The clear roof of a robot's hood is only about 1.3 mm thick, yet a head, a contact pin and a beacon are screwed to it. We need a stiffener inside that spreads their loads. With x from the centre line and y rearward, the M3-size screws pass at x 0, y −52, −30, −8 and 14, and at x ±16.5, y 67. Cables come through 12 mm holes in the roof at (17, 28) and (±35.5, 36), which must stay open. The worst load is a child lifting the 2 kg robot by the head, with 20 N on the two front screws. Visitors look through the roof at the electronics, so it shouldn't block the view. There is room for 4 mm of thickness. Ten robots are built each year.

Separate washers would leave each screw pulling on its own small patch of thin roof. One piece under all six shares the load along the hood, so I join them with a T: a strip along the centre line and a crossbar under the beacon.

The strip is 20 mm wide. The nearest cable hole begins at x 11, so its edge at x 10 passes with 1 mm to spare. The crossbar is 53 x 20 mm and reaches 10 mm beyond each beacon screw.

At 2 mm it is much stiffer than the roof itself: the two sheets lie loose on each other, and (1.3³ + 2³) / 1.3³ makes them 4.6 times as stiff as the roof alone over the strip's width. Clear PET keeps the boards in view and is tough round its holes. Laser cutting gives outline and 3.4 mm holes in one pass, and 5 mm radii at every corner, inside and out, leave no notch for a crack to start from.

CAD program (CadQuery, mm):

```python
"""Roof doubler."""

import cadquery as cq

LEFT, RIGHT = 1, -1
SIDES = (LEFT, RIGHT)
CLEAR_M3 = 3.4
HEAD_Y = -98
HEAD_SCREWS = (46, 68)
BEACON_Y = 67
BEACON_POST_X = 16.5
PIN_SCREW_Y = -8
RING_POST_Y = 14
SWITCH_YS = (PIN_SCREW_Y, RING_POST_Y)
DOUBLER_T, DOUBLER_W = 2, 20  # a clear strip under the roof takes a knock on head, ring post or beacon
ROOF_SCREWS = [*((0, HEAD_Y + y) for y in HEAD_SCREWS), *((0, y) for y in SWITCH_YS), *((side * BEACON_POST_X, BEACON_Y) for side in SIDES)]

front, arm = ROOF_SCREWS[0][1] - DOUBLER_W / 2, BEACON_POST_X + DOUBLER_W / 2
crossbar = cq.Workplane("XY").center(0, BEACON_Y).rect(2 * arm, DOUBLER_W).extrude(DOUBLER_T)
doubler = (
    cq.Workplane("XY")
    .center(0, (front + BEACON_Y) / 2)
    .rect(DOUBLER_W, BEACON_Y - front)
    .extrude(DOUBLER_T)
    .union(crossbar)
    .edges("|Z")
    .fillet(5)
    .faces(">Z")
    .workplane(origin=(0, 0, 0))
    .pushPoints(ROOF_SCREWS)
    .hole(CLEAR_M3)
)

result = doubler
```
